Please design the cover for the lever end of a lifting magnet. It keeps chips out of the rotor and holds the rotor endways, through a shim ring of 35 mm bore and 42 mm outside diameter. End thrust is light.

Positions are y from the centre plane and z up from the sole. The body's end is 90 mm wide up to z 57, then slopes in to 42 mm at z 93. It consists of two magnetic poles that must not be bridged. Tapped M5 holes are at ±15/80 and ±35/9. A 24 mm shaft turns at 0/34. Pins of 10 mm stand out at -37.3/33.8, 35.8/23.5 and -35.8/56.9.

The sole rests on plate, or on round bar from 50 mm up, which enters a V groove 34 mm wide and 7 mm deep. The cover must touch neither. A moving screw head passes 8 mm from the body's end. Oily workshop; 3,000 a year.

Steel would short the two poles, so the cover is aluminium 5052, 3 mm thick. It is laser cut in one pass and painted, with no forming and no threads.

The outline follows the body's end with 1 mm corner radii, but starts 2 mm above the sole so that it never stands on the load. A V notch up to z 8 follows the groove, and a 50 mm bar seated there passes with about 0.5 mm to spare.

The shaft's hole is 25 mm, which clears the shaft by 0.5 mm all round and leaves the whole shim ring backed by metal. The pins' holes are 10.8 mm, so the cover slips over pins that are already pressed in. The two pins on the lock side leave webs of about 2.3 mm to the edge, enough for a cover that carries only light thrust. Four 5.5 mm holes take the M5 screws.

The part in CadQuery (millimetres):

```python
"""Front cover."""

from math import cos, radians, sin, tan
import cadquery as cq

WIDTH = 90
HEIGHT = 93
TOP_W, SHOULDER_Z = 42, 57
POLE_GAP = 10
GROOVE_ANGLE, GROOVE_H = 120, 7  # V groove for round bar
GROOVE_W = POLE_GAP + 2 * GROOVE_H * tan(radians(GROOVE_ANGLE / 2))
AXIS_Z = 34
HUB_D = 24
COVER_T, COVER_LIFT, COVER_R = 3, 2, 1
COVER_NOTCH = GROOVE_H + 1  # lets round bar from 50 across into the groove
COVER_SCREWS = [(side * y, z) for side in (-1, 1) for y, z in ((15, 80), (35, 9))]
OFF = 4
ON = 160
LEVER_D = 16
NOSE_W = 15
STOP_AT, LOCK_AT, LOCK_PLAY = 35, 41.5, 0.8
LOCK_FLAT = 1
STOP_D = 10


def beside_lever(angle, along, ahead):
    """y and z of a place beside the lever when this is swung to the angle."""
    a = radians(angle)
    return along * cos(a) - ahead * sin(a), AXIS_Z + along * sin(a) + ahead * cos(a)


ON_STOP = beside_lever(ON, STOP_AT, (LEVER_D + STOP_D) / 2)
OFF_STOP = beside_lever(OFF, STOP_AT, -(LEVER_D + STOP_D) / 2)
LOCK = beside_lever(ON, LOCK_AT, -NOSE_W / 2 - LOCK_PLAY - LOCK_FLAT)
PINS = [ON_STOP, OFF_STOP, LOCK]
CLEAR_M5 = 5.5
front = True

half = [(WIDTH / 2, COVER_LIFT), (WIDTH / 2, SHOULDER_Z), (TOP_W / 2, HEIGHT)]
cover = (
    cq.Workplane("XY")
    .polyline(half + [(-y, z) for y, z in half[::-1]])
    .close()
    .extrude(COVER_T)
    .edges("|Z")
    .fillet(COVER_R)
    .faces(">Z")
    .workplane(origin=(0, 0, 0))
    .polyline([(-GROOVE_W / 2, COVER_LIFT), (GROOVE_W / 2, COVER_LIFT), (0, COVER_NOTCH)])
    .close()
    .cutThruAll()
    .pushPoints(COVER_SCREWS)
    .hole(CLEAR_M5)
)
if front:
    cover = (
        cover.pushPoints([(0, AXIS_Z)])
        .hole(HUB_D + 1)
        .pushPoints(PINS)
        .hole(STOP_D + 0.8)
    )

result = cover
```
